When a fixed nut turns, this part moves both eyepieces of a pair of opera glasses 7 mm along the axis, without turning itself. It is fixed to a 1.5 mm brass plate through a 4.5 mm hole with flats 3.4 mm apart, by an M2 × 4 screw and 5 mm washer from behind. From the plate's front face, the nut's thread fills 2.8 to 7.8 mm when closed: left-hand, two-start, square, 3 mm lead, 4.0 mm minor and 5.1 mm major diameter. Behind its thread the nut is bored 5.3 mm. The part's front end must carry a 6 mm washer on an M2.5 × 4 screw that meets the nut's front step after the full 7 mm. Misuse brings 0.3 N·m and about 300 N; 20,000 greased parts a year.

The stop sets the length: the nut's step at 7.8 mm plus 7 mm of travel puts the front end 14.8 mm ahead of the plate. A 1.3 mm tenon behind makes 16.1 mm in all.

The tenon is 4.2 mm with flats 3.3 mm apart, so the plate stops it turning. It is 0.2 mm shorter than the plate is thick, so the washer clamps the plate against the 5 mm shoulder and not the tenon's end.

The thread is 5 mm over a 3.9 mm root. Its 0.8 mm grooves at 1.5 mm pitch leave 0.7 mm teeth, giving 0.1 mm of axial play in a matching nut. A 3.8 mm neck lets the tool run out.

Each end is tapped 4.7 mm deep. The thinnest loaded section is the thread root around the M2.5 hole: 300 N on 7.0 mm² is 43 MPa, small for 303 stainless. That steel also cuts freely and does not rust in the grease. The screw is turned, its flats are milled, and it is tumbled.

CAD program (build123d, mm):

```python
"""Focus screw. z runs forward from the tenon's rear end, so the plate's front face is at z = 1.3."""

import math
from build123d import *

STROKE = 7
PLAY = 0.05  # per side, between the screw's root and the nut
GAP = 0.1  # play of keys, and between faces that are not to bear
LEAD_IN, RELIEF = 0.35, 1.3  # chamfer at the thread's front end, and length of the neck behind the thread
PLATE = 1.5  # half-hard strip
COLLAR_L = 2.7
CUP_L = 9.4
SLEEVE_FLANGE_L = 0.8
NUT_FLANGE_L = COLLAR_L + GAP - SLEEVE_FLANGE_L  # the plate meets this flange of the nut when closed
NUT_THREAD_Z = 2.8
NUT_THREAD_L = 5
SCREW_D, LEAD, STARTS = 5, 3, 2  # two-start square thread, left-handed so that the outward stop tightens its screw
FLANK_H, GROOVE_W = 0.5, 0.8
SCREW_NECK_Z, TENON_D, TENON_FLATS, TENON_L = 2.4, 4.2, 3.3, 1.3
BRIDGE_THREAD, STOP_THREAD = (2, 0.4), (2.5, 0.45)  # diameter and pitch
TAP_L = 4.7
DRILL_L = 5.8
TUBE_AT = CUP_L + PLATE
COLLAR_AT = TUBE_AT + GAP
REAR_BRIDGE_AT = COLLAR_AT + COLLAR_L
NUT_AT = REAR_BRIDGE_AT - SLEEVE_FLANGE_L - NUT_FLANGE_L
SCREW_AT = TUBE_AT - TENON_L
NUT_STEP = NUT_THREAD_Z + NUT_THREAD_L
SCREW_L = NUT_AT + NUT_STEP + STROKE - SCREW_AT
NUT_MINOR = SCREW_D - 2 * FLANK_H
SCREW_ROOT = NUT_MINOR - 2 * PLAY
SCREW_NECK_D = SCREW_ROOT - GAP
SCREW_GROOVE_Z = SCREW_L - STROKE + LEAD / STARTS / 2  # half a pitch from the nut's groove at its step
SCREW_SHANK = [(TENON_D, 0), (TENON_D, TENON_L), (SCREW_D, TENON_L), (SCREW_D, SCREW_NECK_Z), (SCREW_NECK_D, SCREW_NECK_Z),
               (SCREW_NECK_D, SCREW_NECK_Z + RELIEF)]
SCREW_THREAD = [(SCREW_D, SCREW_NECK_Z + RELIEF), (SCREW_D, SCREW_L - LEAD_IN), (SCREW_D - 2 * LEAD_IN, SCREW_L)]


def half_section(outside, inside=None):
    corners = outside + (inside or [(0, outside[0][1]), (0, outside[-1][1])])[::-1]
    with BuildSketch(Plane.XZ) as section:
        with BuildLine():
            Polyline([(d / 2, z) for d, z, *_ in corners], close=True)
        make_face()
        for d, z, *radius in corners:
            if radius:
                fillet(section.vertices().sort_by_distance((d / 2, z))[0], radius[0])
    return section.sketch


def thread_grooves(floor_d, depth, through_z, length):
    """Every turn of the focus thread's grooves from z = 0 to length; one of them passes +x at through_z."""
    with BuildPart() as turn:
        with BuildSketch(Plane.XZ):
            with Locations(((floor_d + depth) / 2, 0)):
                Rectangle(abs(depth), GROOVE_W)
        sweep(path=Edge.make_helix(LEAD, LEAD, floor_d / 2, lefthand=True), is_frenet=True)
    pitch = LEAD / STARTS
    return [Pos(0, 0, through_z % pitch + k * pitch) * turn.part for k in range(-STARTS, math.ceil(length / pitch) + 1)]


with BuildPart() as thread:
    revolve(half_section(SCREW_THREAD), Axis.Z)
    for groove in thread_grooves(SCREW_ROOT, FLANK_H + GAP, SCREW_GROOVE_Z, SCREW_L):
        add(groove, mode=Mode.SUBTRACT)
with BuildPart() as screw:
    revolve(half_section(SCREW_SHANK), Axis.Z)
    add(thread)
    with BuildSketch():
        Circle(SCREW_D)
        Rectangle(2 * SCREW_D, TENON_FLATS, mode=Mode.SUBTRACT)
    extrude(amount=TENON_L, mode=Mode.SUBTRACT)
    for end, (d, pitch) in ((Plane.YX, BRIDGE_THREAD), (Plane.XY.offset(SCREW_L), STOP_THREAD)):
        with Locations(end):
            CounterBoreHole((d - pitch) / 2, d / 2, TAP_L, DRILL_L)

result = screw.part
```
